Frame for a two-finger gripper. Datum: wrist hub's face; depths run toward the fingers, x along the jaws' travel, mm.

Hub: 24 pilot 3 high, M3 threads on 40 at 45° and 75° from x in each quadrant, 3 mm dowel at y −20.

A lead screw lies along x at depth 19, 211 long, in M12 × 1 end bushes. Its two nuts travel from x 53 to 88 each side; their pins end in shoes with 10 mm flats, which need guiding.

Four pairs of links, 20 wide and within y ±18.9, pivot on 6 mm pins at depth 39, x ±68 and ±98, swinging 45° inward and 37° outward. Pivots take 3 kN.

On the +y side a motor bracket takes four M4 (x −38, −22; depth 13, 30). Its 36 mm gear enters at x 26 to 34, depth 24, and the bracket's arm that carries it at x 14 to 26. The leads of motor and camera come out of the hub's middle with their plugs on; the motor's, 3 mm thick, crosses the +y wall at x −4, depth 43.

M3 screws hold a cover on the top (x ±60, y 0), a cable guide under the top (x ±19, y 0) and a guard on the open side (x ±34, y −23 and x −34, y 23). A round camera holder, 46.4 across, plugs in from the open side and is held by an M4 thumb screw through the −y wall at x 0, depth 35.

Mud, hosing. 60 a year.

Screw, pivots and guides must stay in line under load, so I mill one open box from 6061-T6, 232 × 54 × 48 mm, and anodise it.

The side walls are 8 mm thick. The worst pivot loads them with 3,000 / (2 × 8 × 6) = 31 MPa under the pins. The room between them is 38 mm, just over the links.

Two slots 10.1 mm wide in each side wall guide the shoes. They take the links' side force, which would otherwise bend the lead screw.

The end walls are 10 mm thick for the M12 bush threads. Below a depth of 28 mm they are cut away, because the outer links' round ends reach x 108, past the walls' inner faces at 106.

The top is 6 mm thick, with eight M3 holes for the hub. A 47 mm opening from below gives the heads and a key room beside the walls. The pilot's bore goes right through, for the leads. A window in the +y wall lets the gear and its arm in.

CAD program (CadQuery, mm):

```python
"""Palm. z = 0 is the hub's face, and the brief's depths are negative z."""

import math
import cadquery as cq

PITCH = {3: 0.5, 4: 0.7, 5: 0.8, 6: 1, 8: 1.25, 12: 1.75}
CLEARANCE = {3: 3.4, 4: 4.5, 5: 5.5, 6: 6.6, 8: 9}
LEAD_IN = 0.5  # chamfer at bores, spigots and shaft ends
OUT_PCD, OUT_SCREW = 40, 3
HUB_PILOT = 24
HUB_DOWEL = (3, 8)
PALM_X, PALM_Y, PALM_H, PALM_TOP, PALM_ROOM_X, PALM_ROOM_Y, PALM_END_H, PALM_ACCESS = 116, 27, 48, 6, 106, 19, 28, 47
PIVOT_X = 68
PIVOT_SPACING = 30
PIVOT_Z = -39
CRANK_H = 20
PIN_D = 6
SCREW_Z = PIVOT_Z + CRANK_H
SCREW_D = 10
BUSH_THREAD = 12
SHOE_FLATS = 10
GEAR_W = 8
GEAR_X = 26
GRIP_MOTOR_X = 14
PALM_NOTCH = (-4, 7)
BRACKET_SCREWS = [(x, z) for x in (-38, -22) for z in (-13, -30)]
GUIDE_SCREWS = [(-19, 0), (19, 0)]
PALM_KNOB_Z = -35
DOME_SCREWS = [(-60, 0), (60, 0)]
GUARD_SCREWS = [(-34, -23), (34, -23), (-34, 23)]
CLOSED_ANGLE, OPEN_ANGLE = -45, 37


def polar_point(radius, degrees):
    return radius * math.cos(math.radians(degrees)), radius * math.sin(math.radians(degrees))


def blind_thread(size, depth):
    """A tapped hole with the tap drill's run-on and point."""
    core, floor = size - PITCH[size], depth + 2 * PITCH[size]
    return (
        cq.Workplane("XZ")
        .polyline([(0, 0), (size / 2, 0), (size / 2, depth), (core / 2, depth), (core / 2, floor), (0, floor + 0.3 * core)])
        .close()
        .revolve(360, (0, 0, 0), (0, 1, 0))
    )


def block(xs, ys, zs):
    return cq.Workplane("XY", origin=(xs[0], ys[0], zs[0])).box(
        xs[1] - xs[0], ys[1] - ys[0], zs[1] - zs[0], centered=False
    )


def around(half):
    return -half, half


PIVOTS = (PIVOT_X, PIVOT_X + PIVOT_SPACING)
OUTPUT_SCREWS = [polar_point(OUT_PCD / 2, 15 + 30 * k) for k in range(12)]
PALM_SCREWS = [(x, y) for x, y in OUTPUT_SCREWS if abs(y) > SCREW_D]  # the lead screw hides four of the twelve


def nut_x(angle):
    return PIVOT_X - CRANK_H * math.tan(math.radians(angle))


GUIDE_X = (nut_x(CLOSED_ANGLE) + nut_x(OPEN_ANGLE)) / 2

top = cq.Workplane("XY")
below = cq.Workplane("XY", origin=(0, 0, -PALM_H))
side = cq.Workplane("XZ", origin=(0, PALM_Y, 0))

palm = block(around(PALM_X), around(PALM_Y), (-PALM_H, 0)).edges("|Z").fillet(4)
palm = palm.cut(block(around(PALM_ROOM_X), around(PALM_ROOM_Y), (-PALM_H, -PALM_TOP)).edges("|Z").fillet(6.5))
palm = palm.cut(block(around(PALM_X), around(PALM_ROOM_Y), (-PALM_H, -PALM_END_H)))
palm = palm.cut(below.circle(PALM_ACCESS / 2).extrude(PALM_H - PALM_TOP))
palm = palm.cut(top.circle(HUB_PILOT / 2).extrude(-PALM_TOP))
palm = palm.faces(">Z").edges(cq.selectors.RadiusNthSelector(-1)).chamfer(LEAD_IN)
palm = palm.cut(top.pushPoints(PALM_SCREWS).circle(CLEARANCE[OUT_SCREW] / 2).extrude(-PALM_TOP))
palm = palm.cut(top.pushPoints([(0, -OUT_PCD / 2)]).circle((HUB_DOWEL[0] + 0.1) / 2).extrude(-PALM_TOP))

# window for the idler
window = block((GRIP_MOTOR_X - 1, GEAR_X + GEAR_W + 4), (PALM_ROOM_Y - 1, PALM_Y), (-44, -PALM_TOP))
palm = palm.cut(window.edges("|Y").fillet(3.5))

palm = palm.cut(
    side.pushPoints([(s * x, PIVOT_Z) for s in (-1, 1) for x in PIVOTS])
    .circle((PIN_D + 0.1) / 2)
    .extrude(2 * PALM_Y)
)

# the nuts' pins run in these slots, which keep the side force off the lead screw
slot_h = SHOE_FLATS + 0.1
palm = palm.cut(
    side.pushPoints([(x, SCREW_Z) for x in around(GUIDE_X)])
    .slot2D(nut_x(CLOSED_ANGLE) - nut_x(OPEN_ANGLE) + 12 + slot_h, slot_h)
    .extrude(2 * PALM_Y)
)

palm = palm.cut(cq.Workplane("YZ", origin=(0, 0, SCREW_Z)).circle(BUSH_THREAD / 2).extrude(PALM_X, both=True))
palm = palm.cut(side.pushPoints(BRACKET_SCREWS).circle(4 / 2).extrude(10))

x, wide = PALM_NOTCH  # the motor's lead is laid in from below, and the gear guard shuts the notch
palm = palm.cut(block((x - wide / 2, x + wide / 2), (PALM_ROOM_Y, PALM_Y), (-PALM_H, wide - PALM_H)))

palm = palm.cut(cq.Workplane("XZ", origin=(0, 8 - PALM_Y, PALM_KNOB_Z)).circle(4 / 2).extrude(8))
palm = palm.cut(top.pushPoints(DOME_SCREWS + GUIDE_SCREWS).circle(3 / 2).extrude(-PALM_TOP))
for x, y in GUARD_SCREWS:
    palm = palm.cut(blind_thread(3, 8).translate((x, y, -PALM_H)))

result = palm
```
